- Shuts the round opening under a robot's base and keeps floor dirt and splashes out of the wiring room, to IP54.
- Datum: the opening's centre, and the workshop floor as height zero.
- The seat is a milled ring at height 13 mm, from 472 to 532 mm diameter, in a recess of 532 mm.
- A rubber gasket 2 mm thick lies on the seat.
- The seat has sixteen M6 threads on a 500 mm circle, the first at 11.25°. Standard socket heads are 6 mm high.
- Nothing may touch the floor.
- It carries no load except the gasket's squeeze.
- 300 covers a year.

Height decides this part. Of the 13 mm under the seat, the gasket takes 2 and the screw heads 6, which leaves 5. A 5 mm plate would put the heads on the floor. I take 3 mm, so they stay 2 mm clear, and the plate is still stiff enough to press the gasket between screws 98 mm apart.

The disc is 526 mm across. That gives 3 mm of room all round in the recess, and keeps almost 10 mm of metal outside each 6.6 mm hole.

It is a flat blank with sixteen holes and no bends, so it is laser cut from mild steel S235 and painted. It has no front or back, and can be fitted in any of sixteen positions.

The part in CadQuery (millimetres):

```python
"""Bottom cover, drawn from z = 0 to 3 about its centre; fitted, it lies from 8 to 11 above the floor."""

import cadquery as cq

CLEARANCE = {3: 3.4, 4: 4.5, 5: 5.5, 6: 6.6, 8: 9, 10: 11, 12: 13.5, 16: 17.5}
BOTTOM_COVER_R = 263
BOTTOM_COVER_T = 3

result = (
    cq.Workplane("XY")
    .circle(BOTTOM_COVER_R)
    .extrude(BOTTOM_COVER_T)
    .faces(">Z")
    .workplane(origin=(0, 0, BOTTOM_COVER_T))
    .polarArray(250, 11.25, 360, 16)
    .hole(CLEARANCE[6])
)
```
